This block joins two box sections at a corner of a spraying drone's frame and carries an arm. Datum: the crossing of the box axes, z up.

- Boxes 30 wide, 40 high, 2 mm wall. The rail ends at y -15 and runs toward -y; the cross member ends at x -45 and runs toward -x.
- M5 clearance holes: rail's +x side at y -33, z ±13; cross member's top and bottom at x -68, and sides at x -57, z ±11.
- Arm bracket: upright seat centred at (25.4, 25.9), facing 41° from x; 33.9 mm pilot, 3 long; four M6 on 36 x 30, turned 17° anticlockwise seen from outside.
- Leg: face at z -25, M6 at (17.5, -8) and (-29.5, -8), screwed from above.
- Cables enter from +y, between x -42 and -5, for the arm (28 mm way) and rail (20 mm).
- Lift: 330 N, 715 mm beyond the seat.
- Turned over, it serves the rail's other end.
- 800 a year.

The seat takes 330 N x 0.715 m = 236 N m, and holes from six directions must agree, so I mill the block in one piece from 6061-T6.

Two spigots, each 35 mm long and 25.4 x 35.4 mm, enter the boxes. They leave 0.3 mm a side for epoxy, and M5 threads in them take the box screws. The rail spigot is bored 20 mm for cables, which leaves 2.7 mm at its flanks.

The body is 50 mm high. Lift bears on the seat's upper edge and pulls the lower pair of M6 screws, about 40 mm away, with some 3 kN each; their threads are 17 mm deep. A 34 mm recess centres the bracket, and a 28 mm duct behind it meets a chamber 24 mm high that opens toward +y.

Because the block is also used upside down, the leg holes are counterbored on both faces, and the cross spigot is tapped from top, bottom and both flanks.

The part in build123d (millimetres):

```python
"""Corner block."""

import math
from build123d import *

MOTOR_XY = 725  # rotor axes from both middle planes
ARM_ANGLE = 41  # arms from the x axis
ARM_LENGTH = 655  # hinge face to rotor axis
CLEAR = {2.5: 2.9, 3: 3.4, 4: 4.5, 5: 5.5, 6: 6.6, 8: 8.4}  # clearance holes
PITCH = {2.5: 0.45, 3: 0.5, 4: 0.7, 5: 0.8, 6: 1, 8: 1.25}
RAIL_X, CROSS_Y, BOX_W, BOX_H, BOX_WALL = 160, 230, 30, 40, 2
CROSS_END = 115
SPIGOT = 35
SPIGOT_PLAY = 0.6
SPIGOT_EDGE = 2
SPIGOT_LEAD = 1
RAIL_SCREW_Y = 197
RAIL_SCREW_Z = 13
CROSS_SCREW_X = 92
WALL_SCREW_X, WALL_SCREW_Z, WALL_SCREW_DEPTH = 103, 11, 10  # across the cross members, for the trays' walls and the battery's guides
BLOCK_H, BLOCK_FACE, LEAD_IN = 50, 31, 0.6  # height, half width of the hinge face, chamfer on seats and pilots
ARM_DUCT, RAIL_DUCT, DUCT_DEPTH, CHAMBER = 28, 20, 50, (-42, -5, -2, 12)  # cable ways; chamber: x from, x to, floor y, half height
LEG_X = 154
LEG_Y = 222
LEG_BOLT = 23.5
LEG_SINK = 6.5
HINGE_ROLL = 17
FORK_L = 60
FORK_BOLT, PILOT_D, PILOT_H = (18, 15), 34, 3
ABOVE = (Align.CENTER, Align.CENTER, Align.MIN)
CUT = Mode.SUBTRACT


def polar(r, degrees, about=(0, 0)):
    return (about[0] + r * math.cos(math.radians(degrees)), about[1] + r * math.sin(math.radians(degrees)))


def outline(points):
    """A polygon where its points are, facing +z."""
    turn = sum(a[0] * b[1] - b[0] * a[1] for a, b in zip(points, [*points[1:], points[0]]))
    return Face(Wire.make_polygon([Vector(*p) for p in (points if turn > 0 else points[::-1])]))


def rods(d, starts, way, length, mode=Mode.ADD):
    """Cylinders from each start along a direction."""
    with Locations(*[Plane(origin=p, z_dir=way) for p in starts]):
        return Cylinder(d / 2, length, align=ABOVE, mode=mode)


def holes(d, starts, way, depth):
    return rods(d, starts, way, depth, CUT)


X, Y, Z = Vector(1, 0, 0), Vector(0, 1, 0), Vector(0, 0, 1)


def belt(circles):
    """The outline that a belt takes anticlockwise round circles (x, y, r); a negative r is an inside corner, 0 a sharp one."""
    runs = []
    for (x0, y0, r0), (x1, y1, r1) in zip(circles, [*circles[1:], circles[0]]):
        angle = math.atan2(y1 - y0, x1 - x0) - math.asin((r1 - r0) / math.hypot(x1 - x0, y1 - y0))
        way, left = Vector(math.cos(angle), math.sin(angle)), Vector(-math.sin(angle), math.cos(angle))
        runs.append((Vector(x0, y0) - left * r0, Vector(x1, y1) - left * r1, way))
    edges = []
    for (a, b, way), (c, _, _) in zip(runs, [*runs[1:], runs[0]]):
        edges.append(Edge.make_line(a, b))
        if (c - b).length > 1e-6:
            edges.append(Edge.make_tangent_arc(b, way, c))
    return Face(Wire(edges))


def prism(face, z0, z1, plane=Plane.XY, mode=Mode.ADD, taper=0):
    """A face of a plane, extruded between two places along the plane's normal."""
    return extrude(plane.offset(z0) * face, abs(z1 - z0), dir=plane.z_dir * math.copysign(1, z1 - z0), mode=mode, taper=taper)


def pad(xs, ys, r):
    """A rectangle with round corners; one value stands for plus and minus."""
    (x0, x1), (y0, y1) = [sorted(s) if isinstance(s, tuple) else (-s, s) for s in (xs, ys)]
    return belt([(x0 + r, y0 + r, r), (x1 - r, y0 + r, r), (x1 - r, y1 - r, r), (x0 + r, y1 - r, r)])


def quad(x, y):
    return [(x, y), (-x, y), (-x, -y), (x, -y)]


def level(spots, z):
    return [(x, y, z) for x, y in spots]


def lead_in(d, starts, way, size=LEAD_IN):
    """A chamfer in the mouth of a bore that runs along way."""
    with Locations(*[Plane(origin=p, z_dir=way) for p in starts]):
        Cone(d / 2 + size, d / 2, size, align=ABOVE, mode=CUT)


def tapped(size, starts, way, depth):
    """Blind threads, with the tap drill's run-out under them."""
    holes(size, starts, way, depth)
    holes(round(size - PITCH[size], 2), starts, way, depth + 2 * PITCH[size])


ARM_WAY = Vector(*polar(1, ARM_ANGLE))
BLOCK_SEAT = Plane(origin=Vector(MOTOR_XY - RAIL_X, MOTOR_XY - CROSS_Y) - ARM_WAY * (ARM_LENGTH + FORK_L), x_dir=Z.cross(ARM_WAY), z_dir=ARM_WAY)
BLOCK_LEG_BOLTS = [(LEG_X - RAIL_X + side * LEG_BOLT, LEG_Y - CROSS_Y) for side in (1, -1)]
SPIGOT_W, SPIGOT_H = BOX_W / 2 - BOX_WALL - SPIGOT_PLAY / 2, BOX_H / 2 - BOX_WALL - SPIGOT_PLAY / 2
BLOCK_SIDE_TAPS = [(SPIGOT_W, RAIL_SCREW_Y - CROSS_Y, side * RAIL_SCREW_Z) for side in (1, -1)]


def fork_taps(roll):
    return [BLOCK_SEAT.from_local_coords(Vector(*p).rotate(Axis.Z, roll)) for p in quad(*FORK_BOLT)]


def wall_taps(side):
    """In one flank of the cross spigot."""
    return [(WALL_SCREW_X - RAIL_X, side * SPIGOT_W, z) for z in (WALL_SCREW_Z, -WALL_SCREW_Z)]


def spigot(plane):
    """It stands on the plane, with round edges and a chamfered end."""
    section = pad(SPIGOT_W, SPIGOT_H, SPIGOT_EDGE)
    prism(section, 0, SPIGOT - SPIGOT_LEAD, plane)
    prism(section, SPIGOT - SPIGOT_LEAD, SPIGOT, plane, taper=45)


roll = HINGE_ROLL

near, far = (tuple(BLOCK_SEAT.from_local_coords((side * BLOCK_FACE, 0)))[:2] for side in (-1, 1))
rail, cross, half = -BOX_W / 2, CROSS_END - RAIL_X, BOX_W / 2
with BuildPart() as block:
    prism(outline([(cross, rail), (30, rail), near, far, (-20, 40), (cross, half)]), -BLOCK_H / 2, BLOCK_H / 2)
    spigot(Plane((0, rail, 0), X, -Y))
    spigot(Plane((cross, 0, 0), Y, -X))
    holes(CLEAR[6], level(BLOCK_LEG_BOLTS, BLOCK_H / 2), -Z, BLOCK_H)
    for side in (1, -1):  # a block serves both ends of its rail, either way up
        holes(11, level(BLOCK_LEG_BOLTS, side * BLOCK_H / 2), -Z * side, LEG_SINK)
        tapped(5, [(CROSS_SCREW_X - RAIL_X, 0, side * SPIGOT_H)], -Z * side, 13)
        tapped(5, wall_taps(side), -Y * side, WALL_SCREW_DEPTH)
    tapped(5, BLOCK_SIDE_TAPS, -X, 12)
    tapped(6, fork_taps(roll), -ARM_WAY, 17)
    holes(PILOT_D, [BLOCK_SEAT.origin], -ARM_WAY, PILOT_H + 0.2)
    lead_in(PILOT_D, [BLOCK_SEAT.origin], -ARM_WAY, 0.3)
    holes(ARM_DUCT, [BLOCK_SEAT.origin], -ARM_WAY, DUCT_DEPTH)
    holes(RAIL_DUCT, [(0, rail - SPIGOT, 0)], Y, SPIGOT + 27)
    prism(pad(CHAMBER[:2], CHAMBER[3], 7.5), -CHAMBER[2], -60, Plane.XZ, CUT)

result = block.part
```
